This shaft carries a belt pulley at one end and drives a washing roller at the other. The roller must come away without disturbing the belt.

Datum is the plane where the pulley stack starts; outward is positive. The stack is a 1.5 mm disc and a 19 mm pulley, bore 15, with a 5 mm key, clamped by an end cap and an M5 screw. A loose 6 mm spacer fills -6 to 0. Two 15 mm bore bearings sit at -15 to -6 and -30 to -21, with a spacer between; their inner rings turn with the shaft.

The roller ends in a fork with a 10 mm slot, its floor at -51 and its tips at -36. An M6 cross bolt passes through it at -43. The roller must float 2 mm each way along the axis.

Torque is 3 N m, peak 6; the belt pulls 200 N at +11, and 360 N at the peak. Always wet. 400 a year.

A blade in a fork carries torque and still lets the roller drop away sideways, so that is the inner end. The shaft is turned from 303 stainless, which suits the spray, and its blade and keyseat are milled.

The blade is 25 mm wide and 9.85 mm thick, 0.15 mm under the fork's slot. It runs from -49 to -34, which leaves 2 mm at the floor and at the tips. An open slot, 6.1 mm wide and 12 mm deep, straddles the cross bolt, so the bolt retains the roller without fixing it endwise.

The bearing journal is 15.01 mm, tight because these rings turn. The pulley seat is 14.96 mm and stops at +20, 0.5 mm short of the stack, so the end cap clamps the pulley and not the shaft. At the keyseat the M5 thread leaves 2 mm of wall under the floor. Even a ring 9 mm outside and 5 mm inside, with all the rest left out, would take 6 N m at 16 x 6,000 x 9 / (π x (9⁴ - 5⁴)) = 46 MPa in shear. The belt bends the shaft most at the outer bearing, 21.5 mm from the belt's middle: 360 N gives 32 x 360 x 21.5 / (π x 15³) = 23 MPa. 303 yields at about 200 MPa, or 115 MPa in shear, so both sections hold.

The model, in CadQuery:

```python
"""Stub shaft. Stays in its bearings when the roller comes off. Its blade drives the roller's fork; the cross bolt lies in an open slot, so that the roller floats endwise."""

from math import hypot
import cadquery as cq

SKIN = 1.5
PITCH = {3: 0.5, 4: 0.7, 5: 0.8, 6: 1.0, 8: 1.25, 10: 1.0}  # ISO metric; the M10 is fine
SLIP = 0.04  # what a shaft or spigot is under its bore
JOURNAL_FIT = 0.01
LEAD = 0.5
WIDTH = 1700
END_X = WIDTH / 2
B6002 = (15, 32, 9, 20.4)  # 6002-2RS: bore, outside, width, inner ring
KEY_DEPTH = {4: (2.5, 1.8), 5: (3, 2.3)}  # DIN 6885: in the shaft, in the hub
COLLAR_D = 20
ARM_T = 6
ARM_GAP = 3
BRUSH_PULLEY_W = 19
BRUSH_BORE = 15
BRUSH_SEAT_X = 865
BRUSH_KEY = (5, 14)
STUB_SPACER_L = 6
CORE_D = 50
CORE_X = 812
FORK_L = 17
FORK_SLOT = 10
FORK_FLOOR = 2
BLADE_D, BLADE_PLAY, BLADE_SLOT_L, ROLLER_END_PLAY = 25, 0.15, 12, 2
ARM_IN = END_X + ARM_GAP
ARM_OUT = ARM_IN + ARM_T


def chamfered(points):
    """(radius, z) or (radius, z, chamfer) as plain points."""
    result = []
    for k, point in enumerate(points):
        for other in (points[k - 1], points[(k + 1) % len(points)]) if len(point) > 2 else ():
            share = point[2] / hypot(other[0] - point[0], other[1] - point[1])
            result.append((point[0] + (other[0] - point[0]) * share, point[1] + (other[1] - point[1]) * share))
        result += [point] * (len(point) == 2)
    return result


def half_section(points):
    return cq.Workplane("XZ").polyline(chamfered(points)).close()


def drill_depth(d, depth):
    return depth + 3 * PITCH[d]


def tapped_hole(d, depth):
    """The room of a blind thread that goes down from z = 0."""
    core, deep = (d - PITCH[d]) / 2, drill_depth(d, depth)
    return half_section(
        [(0, 0), (d / 2, 0), (d / 2, -depth), (core, -depth), (core, -deep), (0, -deep - 0.6 * core)]
    ).revolve(360, (0, 0), (0, 1))


def keyseat(shaft_d, key, z):
    """The floor of a keyseat on the +x side of a shaft."""
    floor = shaft_d / 2 - KEY_DEPTH[key[0]][0]
    return cq.Workplane("YZ", origin=(floor, 0, z)).slot2D(key[1], key[0], 90)


JOURNAL_R = (B6002[0] + JOURNAL_FIT) / 2
PULLEY_SEAT_L = SKIN + BRUSH_PULLEY_W - 0.5
PULLEY_SEAT = [((BRUSH_BORE - SLIP) / 2, 0), ((BRUSH_BORE - SLIP) / 2, PULLEY_SEAT_L, LEAD), (0, PULLEY_SEAT_L)]
PULLEY_KEYSEAT = (BRUSH_BORE, BRUSH_KEY, SKIN + BRUSH_PULLEY_W / 2)
STUB_BEARING_XS = (ARM_OUT - 2 * B6002[2] - STUB_SPACER_L, ARM_OUT - B6002[2])
BLADE_TIP, BLADE_ROOT, STUB_COLLAR = (x - BRUSH_SEAT_X for x in (CORE_X + FORK_FLOOR + ROLLER_END_PLAY, CORE_X + FORK_L + ROLLER_END_PLAY, STUB_BEARING_XS[0]))
BLADE_T = FORK_SLOT - BLADE_PLAY
STUB_SHAFT = [(0, BLADE_TIP), (BLADE_D / 2, BLADE_TIP, 1), (BLADE_D / 2, STUB_COLLAR - 1, 0.3), (COLLAR_D / 2, STUB_COLLAR - 1), (COLLAR_D / 2, STUB_COLLAR), (JOURNAL_R, STUB_COLLAR), (JOURNAL_R, -STUB_SPACER_L / 2), *PULLEY_SEAT]
CROSS_HOLE, CAP_THREAD = 6.1, 12


def pair_of_flats(width, start, end):
    """What a pair of flats takes from round work along z, between two heights."""
    return (
        cq.Workplane("XY", origin=(0, 0, start))
        .rarray(width + CORE_D, 1, 2, 1)
        .rect(CORE_D, CORE_D)
        .extrude(end - start)
    )


shaft = (
    half_section(STUB_SHAFT)
    .revolve(360, (0, 0), (0, 1))
    .cut(pair_of_flats(BLADE_T, BLADE_TIP, BLADE_ROOT))
    .cut(cq.Workplane("XY", origin=(0, 0, BLADE_TIP)).box(BLADE_D, CROSS_HOLE, 2 * BLADE_SLOT_L))
    .cut(keyseat(*PULLEY_KEYSEAT).extrude(COLLAR_D))
    .cut(tapped_hole(5, CAP_THREAD).translate((0, 0, PULLEY_SEAT_L)))
)

result = shaft
```
